Electricians tighten this gland nut by hand, often in wet gloves, and need to reach 5 N m. Your part is the outer surface they hold.

It goes over a hard nylon core. From the rear face of the core's front rim, which is 54 mm across and stays bare, the core measures 50.4 mm across at the front, narrows to about 45.6 near the back, and ends after 25 mm. Five pointed hollows, 72° apart and open at the rear, go down to about 45.6 mm across. A 25.6 mm cable hole runs through the end and must stay free. The outside may be up to 60 mm across. Nothing else touches it except hands, mud and the ground when it is dropped. 50,000 a year.

At 5 N m the hand has to pass about 5 / 0.0277 = 180 N at the rim, more than a smooth wet surface can be trusted with. A soft TPE gives friction, and shape does the rest. It is injected as a second shot over the core, so nothing has to be fitted or glued. The core narrows to the rear and its hollows are open there, so only the bond keeps the skin from being pulled off backward: the TPE must be a grade made to bond to nylon, which ordinary ones don't.

The skin is 55.4 mm across at the front and tapers to the rear. Five pointed scoops, up to 2.5 mm deep, give the fingers edges to push on in both directions. They lie over the core's hollows, so 1 mm of skin remains under them and the core itself takes the torque. Elsewhere the skin is up to 2.5 mm thick, and 1.5 over the end as a bumper.

Between the scoops are staggered rows of dimples, only 0.3 mm deep, which the soft material lets strip out of the mould without slides.

The part in FreeCAD (millimetres):

```python
"""Nut skin."""

import math
import FreeCAD as App
import Part
from FreeCAD import Vector

DIMPLE_BALL, DIMPLE_DEPTH = 0.95, 0.3
NECK_D = 42
CABLE_HOLE = 25.6  # into nut and seal, for cable of 11 to 25
NUT_L = 26.5
NUT_D = 55.4
NUT_TAPER, NUT_CROWN, NUT_SIDE_L, NUT_END_D = 0.13, 400, 20, 38  # the side's slope, radius and length; the flat end
RIM_D, CORE_RIM = 54, 1.5  # the core's black rim
CORE_D, CORE_END_D, CORE_CHAMFER, SKIN_END = 50.4, 44.2, 3.5, 1.5
SCOOPS, SCOOP_AT, SCOOP_Z = 5, -88, -0.5  # count; angle and height of the first one's point
SCOOP_SPREAD, SCOOP_BEVEL = (-32, 21), 24  # degrees: its two sides to the axis, and their slope
SCOOP_FLOOR, SCOOP_R = [(28.8, 0), (23.8, -7.5), (23.5, -NUT_L)], 12  # radius and z; the round at its deepest place
SCOOP_SKIN = 1  # left over the core
NUT_DIMPLE_Z, NUT_ROWS, NUT_ROW, NUT_DIMPLES = -1.8, 13, 1.5, 11  # first row, count, spacing; dimples from scoop to scoop
ORIGIN, AXIS = Vector(0, 0, 0), Vector(0, 0, 1)


def lean(length, angle):
    """How far a drafted face leans over this length."""
    return length * math.tan(math.radians(angle))


def turned(points, rounds=None):
    """A body of revolution from (radius, z) corners; rounds gives a radius by the corner's number."""
    rounds = rounds or {}
    corners = [Vector(r, 0, z) for r, z in points]
    path = []  # start, middle and finish of each corner
    for n, corner in enumerate(corners):
        if n not in rounds:
            path.append((corner, corner, corner))
            continue
        radius = rounds[n]
        before = (corners[n - 1] - corner).normalize()
        after = (corners[(n + 1) % len(corners)] - corner).normalize()
        half = before.getAngle(after) / 2
        reach = radius / math.tan(half)
        middle = corner + (before + after).normalize() * (radius / math.sin(half) - radius)
        path.append((corner + before * reach, middle, corner + after * reach))
    edges = []
    for n, (start, middle, finish) in enumerate(path):
        edges.append(Part.LineSegment(path[n - 1][2], start).toShape())
        if n in rounds:
            edges.append(Part.Arc(start, middle, finish).toShape())
    return Part.Face(Part.Wire(edges)).revolve(ORIGIN, AXIS, 360)


def dimple_at(point, normal):
    """Where the ball lies that sinks a dimple at this point of a face."""
    return point + normal * (DIMPLE_BALL - DIMPLE_DEPTH)


def scoop_outline(x, y, top, bottom):
    """The scoop's triangle at this x, with its point at y and top."""
    tip = Vector(x, y, top)
    return Part.makePolygon([tip, *[Vector(x, y + lean(top - bottom, spread), bottom) for spread in SCOOP_SPREAD], tip])


def scoops(under=0):
    """What is cut away for the nut's pointed scoops: bevelled sides, and a hollow floor that dives from the point and runs out at the rear."""
    point, rear = SCOOP_Z + 2 * under, -NUT_L - 5
    # The bevel moves every side of the triangle in by inset, which lowers its point by drop
    inset = lean((NUT_D - NECK_D) / 2, SCOOP_BEVEL)
    left, right = (math.radians(spread) for spread in SCOOP_SPREAD)
    drop = inset * (1 / math.cos(left) + 1 / math.cos(right)) / (math.tan(right) - math.tan(left))
    aside = drop * math.tan(right) - inset / math.cos(right)
    wedge = Part.makeLoft([scoop_outline(NUT_D / 2, 0, point, rear),
                           scoop_outline(NECK_D / 2, aside, point - drop, rear + inset)], True, True)
    wedges = Part.makeCompound([wedge.rotated(ORIGIN, AXIS, SCOOP_AT + k * 360 / SCOOPS) for k in range(SCOOPS)])
    cutter = wedges.common(Part.makeCylinder(NUT_D, NUT_L, Vector(0, 0, -NUT_L)))
    return cutter.cut(turned([(0, 0), *[(r - under, z) for r, z in SCOOP_FLOOR], (0, -NUT_L)], {2: SCOOP_R}))


def nut_core_outside():
    """The hard core's rim and cone, with hollows under the scoops that key the skin."""
    end, corner = SKIN_END - NUT_L, CORE_END_D / 2
    core = turned([(0, CORE_RIM), (RIM_D / 2, CORE_RIM), (RIM_D / 2, 0), (CORE_D / 2, 0), (corner + 0.7, end + CORE_CHAMFER + 0.7),
                   (corner - CORE_CHAMFER, end), (0, end)], {1: 0.5, 4: 3, 5: 1})
    return core.cut(scoops(SCOOP_SKIN))


def nut_radius(z):
    return NUT_D / 2 + NUT_TAPER * z - z * z / (2 * NUT_CROWN)


hole, edge = CABLE_HOLE / 2, 0.5
side_points = [Vector(nut_radius(z), 0, z) for z in (-edge, -NUT_SIDE_L / 2, -NUT_SIDE_L)]
curve = Part.BSplineCurve()
curve.interpolate(side_points)
side = curve.toShape()

# The end's arc runs on tangent to the side
start, finish = side_points[-1], Vector(NUT_END_D / 2, 0, -NUT_L)
tangent = side.tangentAt(side.LastParameter).normalize()
chord = (finish - start).normalize()
middle = start + (tangent + chord) * ((finish - start).Length / 2 / (1 + tangent.dot(chord)))
end = Part.Arc(start, middle, finish).toShape()

inside = Part.makePolygon([
    finish,
    Vector(hole + 2 * edge, 0, -NUT_L),
    Vector(hole, 0, 2 * edge - NUT_L),
    Vector(hole, 0, 0),
    Vector(NUT_D / 2 - edge, 0, 0),
    side_points[0],
])
skin = Part.Face(Part.Wire([side, end, *inside.Edges])).revolve(ORIGIN, AXIS, 360)
skin = skin.cut(scoops())

# Staggered dimples from scoop to scoop
ball = Part.makeSphere(DIMPLE_BALL)
ball.rotate(ORIGIN, Vector(1, 0, 0), 90)  # poles to the sides and seam outward, clear of the skin
dimples, sector = [], 360 / SCOOPS
for row in range(NUT_ROWS):
    z = NUT_DIMPLE_Z - row * NUT_ROW
    left, right = (math.degrees(lean(SCOOP_Z - z, spread) / (NUT_D / 2)) for spread in SCOOP_SPREAD)
    angles = [(step + 0.25 + row % 2 / 2) * sector / NUT_DIMPLES for step in range(NUT_DIMPLES)]
    place = dimple_at(Vector(nut_radius(z), 0, z), Vector(1, 0, z / NUT_CROWN - NUT_TAPER).normalize())
    dimple = ball.translated(place)
    dimples += [dimple.rotated(ORIGIN, AXIS, SCOOP_AT + k * sector + angle) for k in range(SCOOPS)
                for angle in angles if right + 1.5 < angle < sector + left - 1.5]
skin = skin.cut(Part.makeCompound(dimples))
skin = skin.cut(nut_core_outside())

result = skin
Part.show(result)
```
